Seal the joint where clean air leaves a vacuum robot's removable bin and enters the duct to the fan.

Both openings are 85 x 7 mm, the bin's with 1 mm corners, and they face each other squarely. The duct's end face extends 4 mm beyond its opening on every side. The bin's face does too, except along the upper long edge, where it extends only 2 mm. With the bin shut the faces are 2.5 mm apart. The bin slides in at right angles to them and is taken out daily.

The seal stays on the duct. It must hold against 1000 Pa of suction. The latch also holds another seal's push, so this one may add no more than 6 N. The air is filtered but carries fine dust. We build 100,000 cleaners a year, with one seal in each.

A daily joint with little closing force wants soft foam, not solid rubber. The foam must be closed-cell, since the suction would draw air straight through open cells. I cut a frame from foam sheet on a steel-rule die and bond it to the duct's face.

The sheet is 3.4 mm thick. The 2.5 mm gap squeezes it by 26%, which takes up a few tenths of a millimetre of error between the faces. Foam of this grade presses with about 10 kPa at that squeeze, ten times the suction it must hold.

The band is 2.8 mm wide all round, so the frame measures 90.6 x 12.6 mm outside and its opening matches the duct's. That is about 550 mm² of foam, or 5.5 N at most, inside the 6 N allowed. This takes an extra-soft grade: common closed-cell sponge presses with 14 to 35 kPa at such a squeeze, or 8 to 19 N here, so the order for the sheet must limit it to 10 kPa. A wider band would push harder without sealing better. Along the upper edge only 2 mm of it meets the bin, which I accept. The bin meets the foam squarely, so it presses and does not rub.

The part in build123d (millimetres):

```python
"""Outlet gasket."""

from build123d import *

DRAFT = 0.6
DUCT_T = 1.5
SUCTION_X = (-36, 52)
OUTLET_GASKET_T = 3.4
GASKET_W = 2.8
OUTLET_Z = (9, 16)


def rect(x0, y0, x1, y1, radius=0):
    with BuildSketch() as sketch:
        with Locations(((x0 + x1) / 2, (y0 + y1) / 2)):
            Rectangle(abs(x1 - x0), abs(y1 - y0))
        if radius:
            fillet(sketch.vertices(), radius)
    return sketch.sketch


def pane(length, width, radius=0):
    return rect(-length / 2, -width / 2, length / 2, width / 2, radius)


def prism(outline, z0, z1, angle=DRAFT):
    """The outline extruded from z0, where it has its size, and narrowing toward z1 by the draft."""
    way, solids = (0, 0, 1 if z1 > z0 else -1), []
    for face in outline.faces():
        with BuildPart() as block:
            extrude(face.moved(Location((0, 0, z0))), abs(z1 - z0), dir=way)
            if angle:
                draft([f for f in block.faces() if abs(f.normal_at().Z) < 0.5], Plane((0, 0, z0), z_dir=way), angle)
        solids.append(block.solid())
    return solids


def pad(outline, z0, z1, angle=DRAFT):
    add(prism(outline, z0, z1, angle))


long, high = SUCTION_X[1] - SUCTION_X[0] - 2 * DUCT_T, OUTLET_Z[1] - OUTLET_Z[0]
with BuildPart() as gasket:
    pad(pane(long + 2 * GASKET_W, high + 2 * GASKET_W, 1) - pane(long, high, 1), 0, OUTLET_GASKET_T, 0)

result = gasket.part
```
